- Carries two antennas behind a drone: a video antenna pointing back and up, and a T-shaped receiver antenna lying crosswise.
- Datum: midway between two posts, x forward, z = 0 at their feet.
- Posts: 5 mm across for 3 mm at each end, tapering to 3.6 mm at mid-height, at y = ±7.3, up to a plate at z = 15. That plate ends at x = −3.1.
- Plastic sockets surround the posts' feet up to z = 1.
- A bumper passes behind, with its outer edge at x = −9.7 and its top at z = −0.3. Stay above it.
- Video antenna: stem 3 to 3.5 mm across, with a thinner lead and its plug already fitted.
- Receiver antenna: arms up to 4 mm thick, to be held at two points clear of the plate.
- It is the rearmost part, so it gets hit; it must bend and recover.
- 2,000 a year.

Being hit from behind decides the material: TPU folds and comes back. Injection moulding gives its bores the same grip on every piece.

Two sleeves with 4.7 mm bores stretch over the posts' thick ends. They are 0.2 mm longer than the room between socket and plate. With two posts the holder can't turn, so it needs nothing else to steady it. A curved bow, about 2 mm thick, joins the sleeves and carries the rest.

The video antenna's tube leaves the bow at 45 degrees, with its mouth behind the plate's edge. Its 2.7 mm bore grips the stem for 11 mm, up to a shoulder. A 1 mm slit lets the lead in, and lets the mould's core out.

Two forks spread backward, each ending in an eye, 4.3 mm high and 4.1 mm wide inside, for an arm of the receiver antenna. The eyes are 17 mm apart between their inner faces. The forks start at z = 0.8, about 1 mm above the bumper.

The part in build123d (millimetres):

```python
"""Tail antenna holder."""

import math
from build123d import *

TAIL_POST = (-71.6, 7.3)
DRAFT, LEAD_IN = 1, 0.3                 # on moulded walls, and at the mouths of bores and sockets
POST_D = 5
POST_L = 15
STRETCH, SQUEEZE = 0.3, 0.2                                             # TPU bores are smaller, and sleeves longer, than what they fit
SLEEVE_D, SLEEVE_BORE = 7.6, POST_D - STRETCH
PILOT_H = 1
STEM_D, STEM_LEAD_IN = 3, 0.5
STEM_BORE, STEM_DEPTH, STEM_LEAD_WAY = STEM_D - STRETCH, 11, 2
BLEND = 1
BOW_X, BOW_R, BOW_T = 2, 11.2, 2
TUBE_D, TUBE_ANGLE, TUBE_MOUTH, TUBE_L, COLLAR_D, COLLAR_L = 8.6, 45, (-18.8, 18.9), 19, 9.4, 2.5
TUBE_SLIT = 1                                                           # the thinnest blade of steel
FORK_ROOT, FORK_ANGLE, FORK_L, FORK_W, FORK_TOP, EYE_D, EYE_BORE = (-8.5, 3.1), 17.5, 18.4, 3.5, 4.2, 9, 4.3
EYE_Z, EYE_HEEL, EYE_TOE = 5.9, 1.5, 4                                  # the fork's end, past the eye's centre: below and above
TAIL_BASE = PILOT_H - SQUEEZE


def both_sides(point):
    return [point, (point[0], -point[1])]


def post_bore(d, z0, z1):
    """The room for a post in a soft fitting, with a lead-in at the top, where the post enters."""
    r = d / 2
    with BuildPart() as bore:
        with BuildSketch(Plane.XZ):
            Polygon((0, z0), (r, z0), (r, z1 - LEAD_IN), (r + LEAD_IN, z1), (0, z1), align=None)
        revolve()
    return bore.part


def stem_seat(slit, reach, depth):
    """The room for an antenna's stem and lead, down from z = 0. Its slit reaches along x."""
    r = STEM_BORE / 2
    with BuildPart() as seat:
        with BuildSketch(Plane.XZ):
            Polygon((0, 0), (0, -depth), (STEM_LEAD_WAY / 2, -depth), (STEM_LEAD_WAY / 2, -STEM_DEPTH), (r, -STEM_DEPTH),
                    (r, -STEM_LEAD_IN), (r + STEM_LEAD_IN, 0), align=None)
        revolve()
        Box(reach, slit, depth, align=(Align.MIN, Align.CENTER, Align.MAX))
    return seat.part


TUBE_PLANE = Plane((TUBE_MOUTH[0], 0, TUBE_MOUTH[1])).rotated((0, TUBE_ANGLE - 90, 0))
UP = (Align.CENTER, Align.CENTER, Align.MIN)


def fork_plane(side):
    """A fork's inner face, drafted: x runs along the fork, y upward."""
    along = Vector(1, 0, 0).rotate(Axis.Z, 180 - side * FORK_ANGLE)
    up = Vector(0, 0, 1).rotate(Axis.X, side * DRAFT)
    return Plane((FORK_ROOT[0], side * FORK_ROOT[1], 0), x_dir=along, z_dir=along.cross(up))


height = POST_L - TAIL_BASE
lean = height * math.tan(math.radians(DRAFT / 2))
bore, seat = post_bore(SLEEVE_BORE, TAIL_BASE, POST_L), stem_seat(TUBE_SLIT, TUBE_D, TUBE_L)
with BuildPart(mode=Mode.PRIVATE) as tube:                          # for a video antenna
    with BuildSketch(TUBE_PLANE):
        Circle(TUBE_D / 2)
    extrude(amount=-TUBE_L)
    with BuildSketch(TUBE_PLANE):
        Circle(COLLAR_D / 2)
    extrude(amount=-COLLAR_L)
with BuildPart() as holder:
    with Locations((BOW_X, 0, TAIL_BASE)):                          # bow from post to post, blended into the tube and then cut to height
        Cone(BOW_R, BOW_R - 2 * lean, 2 * height, align=UP)
    add(tube.part)
    fillet(holder.edges().filter_by(GeomType.BSPLINE), BLEND)
    split(bisect_by=Plane.XY.offset(POST_L), keep=Keep.BOTTOM)
    add(tube.part)
    for side in (1, -1):                                            # fork for a T-shaped receiver antenna
        with BuildSketch(fork_plane(side)):
            Polygon((-BOW_T, 0), (FORK_L + EYE_HEEL, 0), (FORK_L + EYE_TOE, FORK_TOP), (-BOW_T, FORK_TOP), align=None)
            with Locations((FORK_L, EYE_Z)):
                Circle(EYE_D / 2)
                Circle(EYE_BORE / 2, mode=Mode.SUBTRACT)
        extrude(amount=FORK_W, dir=(0, side, 0))
    with Locations((BOW_X, 0, TAIL_BASE)):
        Cone(BOW_R - BOW_T - lean, BOW_R - BOW_T, height, align=UP, mode=Mode.SUBTRACT)
    split(bisect_by=Plane.XY.offset(TAIL_BASE))
    split(bisect_by=Plane.YZ.offset(-1), keep=Keep.BOTTOM)
    with Locations(TUBE_PLANE):
        add(seat, mode=Mode.SUBTRACT)
    with Locations([(0, y, TAIL_BASE) for _, y in both_sides(TAIL_POST)]):
        Cone(SLEEVE_D / 2, SLEEVE_D / 2 - lean, height, align=UP)
    with Locations([(0, y) for _, y in both_sides(TAIL_POST)]):
        add(bore, mode=Mode.SUBTRACT)

result = holder.part
```
